This cap closes the front of a 20 mm square stepper motor, holds the front bearing and carries the mounting face. Heights are from the stator stack's end.

- Stack, and room for the cap: 20 mm square, corners R2. The bearing must be centred on the stack's 11 mm bore; the air gap is 0.06 mm. The rotor starts 1.8 mm inside the bore.
- Bearing: 9 mm outside, 4 mm wide, front face at 4.9 mm; the outer ring slides in.
- Mounting face at 5.6 mm, with a pilot of 15 mm (0 to -0.03), 1.5 mm high.
- M2 threads on a 16 mm square: tie screws enter 2.55 mm from behind, mounting screws 2.5 mm from the front.
- Winding: from 6 mm radius out to an octagon 8.65 mm from axis to flats, with wires to 8.9 mm on the four slanted sides; 2.9 mm high.
- A 4 mm shaft passes through.
- Loads: 300 N per tie screw; 25 N sideways on the bearing at worst, 6.8 N of it from the load on the shaft and 18 N from the magnetic pull on an off-centre rotor.
- 50,000 a year.

The hard demand is centring. The screws can't do it and the outside must stay flush, so the bearing hub runs on as a 10.995 mm spigot, 1.2 mm into the stator bore. That stops 0.6 mm short of the rotor. Spigot, seat and 9 mm pocket are turned in one holding.

The rest is a die casting in A380, with 1 degree of draft outside, 2 degrees inside and 0.4 mm of stock on the flat faces that are turned. The winding's well is 3.4 mm deep. Its straight flats lie 8.95 mm from the axis, which leaves walls of about 1 mm. The slanted flats lie at 9.3 mm to clear the wires, and still leave 1 mm of metal beside each thread.

The threads go right through, so one hole serves a tie screw and a mounting screw. A shallow round relief at the pilot's root lets the bracket seat flat. Inside the pocket, a 7 mm relief keeps the floor off the turning inner ring.

CAD program (CadQuery, mm):

```python
"""Front cap."""

import math
import cadquery as cq

FRAME = 20
CORNER_R = 2
HOLE_PITCH = 16
PILOT_D = 15
PILOT_H = 1.5
PILOT_CHAMFER = 0.3
RELIEF_R = 0.5  # shallow round relief at the pilot's root
RELIEF_DEPTH = 0.2
RECESS_D = 8.6  # in the pilot's end
RECESS_DEPTH = 0.5
RECESS_SLOPE = 0.2
SHAFT_HOLE_D = 5  # clears the 4 mm shaft
FRONT_L = 5.6
SCREW_D = 2
THREAD_MOUTH_D = 2.4
SHEET = 0.35
STATOR_SHEETS = 75
CORE_SHEETS = 28
BORE_D = 11
MAGNET_T = 3
MAGNET_PLAY = 0.05  # the shaft's collar, which keeps the rotor's two cores apart, is this much longer than the magnet round it
BEARING_D = 9  # 684, 4 x 9 x 4
BEARING_W = 4
SPACER_L = 2.7
DRAFT_OUT = 1
DRAFT_IN = 2
STOCK = 0.4  # on the castings' turned faces
CAST_R = 0.8
WELL_IN = 8.95  # from the axis to the flats of the well for the coil ends
WELL_CORNER_R = 1.3
LINK_WAY = 9.3  # to the front well's slanted flats, which leave room for the links between coils
FRONT_WELL = 3.4  # depth
HUB_D = 11.5
SPIGOT_D = BORE_D - 0.005  # centres the cap in the stator bore
SPIGOT_L = 1.2
SPIGOT_RELIEF = 0.15  # keeps the hub off the pole tips
POCKET_D = BEARING_D  # H6, so that the outer rings slide
RING_RELIEF_D = 7  # clears the inner ring
RING_RELIEF = 0.3
LEAD_IN = 0.3
RELIEF_PATH = PILOT_D / 2 + RELIEF_R + 0.02
STACK_L = STATOR_SHEETS * SHEET
CORE_L = CORE_SHEETS * SHEET
COLLAR_L = MAGNET_T + MAGNET_PLAY
ROTOR_L = 2 * CORE_L + COLLAR_L
FRONT_POCKET = (ROTOR_L - STACK_L) / 2 + SPACER_L + BEARING_W  # from the stack to the pocket's floor


def tan(degrees):
    return math.tan(math.radians(degrees))


def octagon(to_flat, corner, to_slant):
    a, b = to_flat, to_slant * math.sqrt(2) - to_flat
    points = [(a, -b), (a, b), (b, a), (-b, a), (-a, b), (-a, -b), (-b, -a), (b, -a)]
    return cq.Sketch().polygon(points + points[:1]).vertices().fillet(corner)


def turned(points):
    """A turned shape, from half its section as (radius, z)."""
    return cq.Workplane("XZ").polyline(points).close().revolve(360, (0, 0, 0), (0, 1, 0))


def coil_well(depth):
    """What the die's core forms: the well round the bearing hub."""
    tip, lean = -SPIGOT_L - STOCK, tan(DRAFT_IN)
    grow = -tip * lean  # the well's nominal size is at the seat, z = 0
    hub = turned([(0, tip), (HUB_D / 2 + tip * lean, tip), (HUB_D / 2 + depth * lean, depth), (0, depth)])
    return (
        cq.Workplane("XY", origin=(0, 0, tip))
        .placeSketch(octagon(WELL_IN + grow, WELL_CORNER_R + grow, LINK_WAY + grow))
        .extrude(depth - tip, taper=DRAFT_IN)
        .cut(hub)
        .faces(">Z").edges().fillet(CAST_R)
    )


def seat_cuts(pocket):
    """What the lathe takes off in one holding: the seat with its spigot, and the bearing pocket."""
    low, spigot, bore = -SPIGOT_L - 1, SPIGOT_D / 2, POCKET_D / 2
    return turned([
        (0, low), (FRAME, low), (FRAME, 0), (HUB_D / 2 + 1, 0), (HUB_D / 2 + 0.3, SPIGOT_RELIEF), (spigot, SPIGOT_RELIEF),
        (spigot, LEAD_IN - SPIGOT_L), (spigot - LEAD_IN / 2, -SPIGOT_L),
        (bore + LEAD_IN, -SPIGOT_L), (bore, LEAD_IN - SPIGOT_L), (bore, pocket), (RING_RELIEF_D / 2, pocket),
        (RING_RELIEF_D / 2, pocket + RING_RELIEF), (SHAFT_HOLE_D / 2, pocket + RING_RELIEF), (SHAFT_HOLE_D / 2, FRAME), (0, FRAME),
    ])


top, pilot = FRONT_L + PILOT_H, PILOT_D / 2

body = (
    cq.Workplane("XY", origin=(0, 0, -STOCK))
    .placeSketch(cq.Sketch().rect(FRAME, FRAME).vertices().fillet(CORNER_R))
    .extrude(FRONT_L + STOCK, taper=DRAFT_OUT)
)
hub_stock = cq.Workplane("XY", origin=(0, 0, -SPIGOT_L - STOCK)).circle(HUB_D / 2 + 0.5).extrude(SPIGOT_L)

# mounting face, pilot and relief
pilot_boss = turned([
    (0, FRONT_L), (pilot, FRONT_L), (pilot, top - PILOT_CHAMFER), (pilot - PILOT_CHAMFER, top), (RECESS_D / 2, top),
    (RECESS_D / 2 - RECESS_SLOPE, top - RECESS_DEPTH), (0, top - RECESS_DEPTH),
])
relief = (
    cq.Workplane("XZ")
    .moveTo(RELIEF_PATH, FRONT_L - RELIEF_DEPTH + RELIEF_R)
    .circle(RELIEF_R)
    .revolve(360, (0, 0, 0), (0, 1, 0))
)

cap = (
    body.union(hub_stock)
    .union(pilot_boss)
    .cut(coil_well(FRONT_WELL))
    .cut(seat_cuts(FRONT_POCKET))
    .cut(relief)
)

# M2 right through: mounting screws from the front, tie screws from the rear
cap = (
    cap.copyWorkplane(cq.Workplane("XY", origin=(0, 0, FRONT_L)))
    .rarray(HOLE_PITCH, HOLE_PITCH, 2, 2)
    .cskHole(SCREW_D, THREAD_MOUTH_D, 90)
)

result = cap
```
